The upper hub plate of a large drone is 4 mm laminate with a rim radius of 134 mm. Four arms press it inward with up to 1,550 N each, and its rim needs stiffening from above.

Requirements, measured from the hub's centre:

- Let through eight M4 arm bolts, 125 mm out along the 45 degree diagonals and 18 mm to either side, and spread the load of their heads.
- Let through four M4 leg bolts at x = ±126, y = ±10. A mast foot, 28 mm across, stands over the pair at +x.
- Stay outside the motor sockets, which reach a radius of 114 mm.
- Be held to the plate on its own, so that plate and stiffener go on as one unit.
- Offer a flat top for a lamp and an antenna.
- 50 a year.

All twelve bolts lie close to a radius of 126 mm, so a plain ring centred there catches every one. It runs from 118 to 134 mm: flush with the plate's rim outside, 4 mm clear of the motor sockets inside. A 4.5 mm bolt hole in that 16 mm band leaves over 5 mm of metal on each side.

I mill it from 6061-T6 plate, 5 mm thick. Aluminium is about ten times as stiff as the laminate, and bolt heads can bear on it directly. The ring weighs about 170 g.

Eight M3 threads take screws from under the plate, so their heads stay below. They stand in the spaces between the other bolts, at 30 and 75 degrees from the x axis and their mirror positions.

The part in CadQuery (millimetres):

```python
"""Stiffening ring."""

import math
import cadquery as cq

M4_CLEAR = 4.5
HUB_R = 134
RING_W, RING_T = 16, 5
RING_MID = HUB_R - RING_W / 2
RING_SCREW_ANGLES = (30, 75, 105, 150, 210, 255, 285, 330)
ARMS = {"front right": 225, "front left": 315, "rear left": 45, "rear right": 135}
ROOT_AT, ROOT_SPAN = 108, 34  # middle of an arm's root block, and the distance of its screws along the arm
ROOT_ACROSS = 36  # and across it, above


def polar(radius, angle, across=0):
    """The point at that radius and angle, moved sideways by across."""
    c, s = math.cos(math.radians(angle)), math.sin(math.radians(angle))
    return (radius * c - across * s, radius * s + across * c)


ROOT_SCREWS = [polar(ROOT_AT + ROOT_SPAN / 2, arm, side * ROOT_ACROSS / 2) for arm in ARMS.values() for side in (-1, 1)]
LEG_BOLTS = [(x, y) for x in (-RING_MID, RING_MID) for y in (-10, 10)]
RING_SCREWS = [polar(RING_MID, angle) for angle in RING_SCREW_ANGLES]

ring = (
    cq.Workplane("XY")
    .circle(HUB_R)
    .circle(HUB_R - RING_W)
    .extrude(RING_T)
    .faces(">Z")
    .workplane(origin=(0, 0, 0))
    .pushPoints(RING_SCREWS)
    .hole(3)  # M3
    .pushPoints(ROOT_SCREWS + LEG_BOLTS)
    .hole(M4_CLEAR)
)

result = ring
```
